Two of these parts lie under the sliding bed of a small printing press, where each carries two support wheels and stops the bed at both ends of its travel; 1,000 are needed a year. Taking x along the travel from the drive roller's axis, y across from the press's middle and z up from the table, the part hangs on M5 rods at x = ±86, z = 39.5, clamped between an inner nut and a spacer that ends at y = 46, and holds the wheels' M5 x 16 screws at x = ±130, z = 37.5, with a 2 mm spacer and a 5 mm wide wheel outside it and a 4.7 mm nut inside. It must clear a 31 mm roller at x = 0, z = 30.5 and the bed's underside at z = 46, and catch M4 nuts (7 mm across flats, 3.2 mm thick, under the bed at y = 33) with faces at x = ±28.5, each stop taking up to 310 N.

Everything except the stops lies in one upright plane, so a flat profile does most of the work. It is laser-cut from 3 mm S235 steel, then two tabs are bent inwards and the part is blackened.

The web dips under the roller in a 34 mm notch, 1.5 mm clear all round, and its lowest edge stays 3 mm off the table. Arms 15 mm deep run out to the wheels.

The tabs reach 17 mm from the outer face, far enough to meet the full flat of each nut. Their tops stand 0.6 mm below the bed, so they catch the nuts 2.6 mm deep. A nut strikes the tab's edge, along its 13.5 mm width: 310 N x 6.9 mm, up to the start of the bend, gives about 23 MPa. Struck on its flat face, the tab itself would bear over four times that. The upright root below the bend is the weaker place, as there the load twists the sheet: 310 N x 11.5 mm on 13.5 x 3 mm gives about 100 MPa of shear, and the direct load adds 11 MPa. S235 yields in shear at about 135 MPa, so the root holds, but with a margin of only about 1.2.

The inside bend radius equals the sheet thickness, and 1.5 mm radii ease the corners at the tab roots.

The model, in FreeCAD:

```python
"""Rail. Lies on its outer face, with the tabs bent up."""

import math

import FreeCAD as App
import Part
from FreeCAD import Vector

M4 = 4
M5 = 5
M5_CLEAR = 5.3
NUT_AF = {M4: 7, M5: 8}
LOWER_ROD_X = 86
LOWER_ROD_Z = 39.5
WHEEL = (5, 16, 5, 8.5)  # 625, carries the bed
LOWER_D, LOWER_Z = 31, 30.5
BED_L = 285
BED_Z = LOWER_Z + LOWER_D / 2
STOP_X = BED_L / 2 - 5.5
STROKE = 210
RAIL_T = 3.04
WHEEL_X = STROKE / 2 + 25  # beyond the reach of the bed's middle, so that the bed never tips off the lower roller
WHEEL_DROP = 0.5  # more than the holes' play, so that the wheels never lift the bed
WHEEL_Z = BED_Z - WHEEL_DROP - WHEEL[1] / 2
RAIL_ARM, RAIL_KEEL_X, RAIL_KEEL_Z, RAIL_KNEE_X, RAIL_EYE_X = 15, 20, 3, 60, LOWER_ROD_X - 10
RAIL_NOTCH_D, RAIL_ROOT_R = LOWER_D + 3, 1.5
TAB_FROM, TAB_TO = 15, STOP_X - NUT_AF[M4] / 2 - STROKE / 2  # the nuts under the bed meet these tabs square on
TAB_L, TAB_TOP, BEND_R = 17, BED_Z - 0.6, RAIL_T
BEND_Z = TAB_TOP - RAIL_T - BEND_R


def flat_rail(top):
    """The flat rail, with its two tabs standing up to that height."""
    low, high = WHEEL_Z - RAIL_ARM / 2, WHEEL_Z + RAIL_ARM / 2
    end = Part.Arc(
        Vector(WHEEL_X, low, 0),
        Vector(WHEEL_X + RAIL_ARM / 2, WHEEL_Z, 0),
        Vector(WHEEL_X, high, 0),
    )
    outline = Part.makePolygon([
        Vector(WHEEL_X, high, 0),
        Vector(RAIL_EYE_X, high, 0),
        Vector(TAB_TO, WHEEL_Z - RAIL_ROOT_R, 0),
        Vector(TAB_TO, top, 0),
        Vector(0, top, 0),
        Vector(0, RAIL_KEEL_Z, 0),
        Vector(RAIL_KEEL_X, RAIL_KEEL_Z, 0),
        Vector(RAIL_KNEE_X, low, 0),
        Vector(WHEEL_X, low, 0),
    ])
    half = Part.Face(Part.Wire(outline.Edges + [end.toShape()])).extrude(Vector(0, 0, RAIL_T))
    root = Vector(TAB_TO, WHEEL_Z - RAIL_ROOT_R, RAIL_T / 2)
    root_edge = min(half.Edges, key=lambda e: e.CenterOfMass.distanceToPoint(root))
    half = half.makeFillet(RAIL_ROOT_R, [root_edge])
    web = half.fuse(half.mirror(Vector(0, 0, 0), Vector(1, 0, 0)))

    notch_z = LOWER_Z + math.sqrt((RAIL_NOTCH_D / 2) ** 2 - TAB_FROM**2)
    notch_arc = Part.Arc(
        Vector(-TAB_FROM, notch_z, 0),
        Vector(0, LOWER_Z - RAIL_NOTCH_D / 2, 0),
        Vector(TAB_FROM, notch_z, 0),
    )
    notch_sides = Part.makePolygon([
        Vector(TAB_FROM, notch_z, 0),
        Vector(TAB_FROM, BED_Z, 0),
        Vector(-TAB_FROM, BED_Z, 0),
        Vector(-TAB_FROM, notch_z, 0),
    ])
    notch = Part.Face(Part.Wire([notch_arc.toShape()] + notch_sides.Edges)).extrude(Vector(0, 0, RAIL_T))

    holes = [
        Part.makeCylinder(M5_CLEAR / 2, RAIL_T, Vector(x, y, 0))
        for x, y in LOWER_RODS + [(-WHEEL_X, WHEEL_Z), (WHEEL_X, WHEEL_Z)]
    ]
    return web.cut(notch).cut(Part.makeCompound(holes))


LOWER_RODS = [(x, LOWER_ROD_Z) for x in (-LOWER_ROD_X, LOWER_ROD_X)]


def bend(radius):
    """A quarter turn about the bend's axis, from the flat rail up to the tab."""
    axis_z = RAIL_T + BEND_R
    return Part.Arc(
        Vector(TAB_FROM, BEND_Z, axis_z - radius),
        Vector(TAB_FROM, BEND_Z + radius * math.sqrt(0.5), axis_z - radius * math.sqrt(0.5)),
        Vector(TAB_FROM, BEND_Z + radius, axis_z),
    ).toShape()


upright = Part.makePolygon([
    Vector(TAB_FROM, TAB_TOP, RAIL_T + BEND_R),
    Vector(TAB_FROM, TAB_TOP, TAB_L),
    Vector(TAB_FROM, TAB_TOP - RAIL_T, TAB_L),
    Vector(TAB_FROM, TAB_TOP - RAIL_T, RAIL_T + BEND_R),
])
foot = Part.makeLine(Vector(TAB_FROM, BEND_Z, RAIL_T), Vector(TAB_FROM, BEND_Z, 0))
tab_profile = Part.Wire([bend(RAIL_T + BEND_R)] + upright.Edges + [bend(BEND_R), foot])
tab = Part.Face(tab_profile).extrude(Vector(TAB_TO - TAB_FROM, 0, 0))

rail = flat_rail(BEND_Z).multiFuse([tab, tab.mirror(Vector(0, 0, 0), Vector(1, 0, 0))]).removeSplitter()

result = rail
Part.show(result)
```
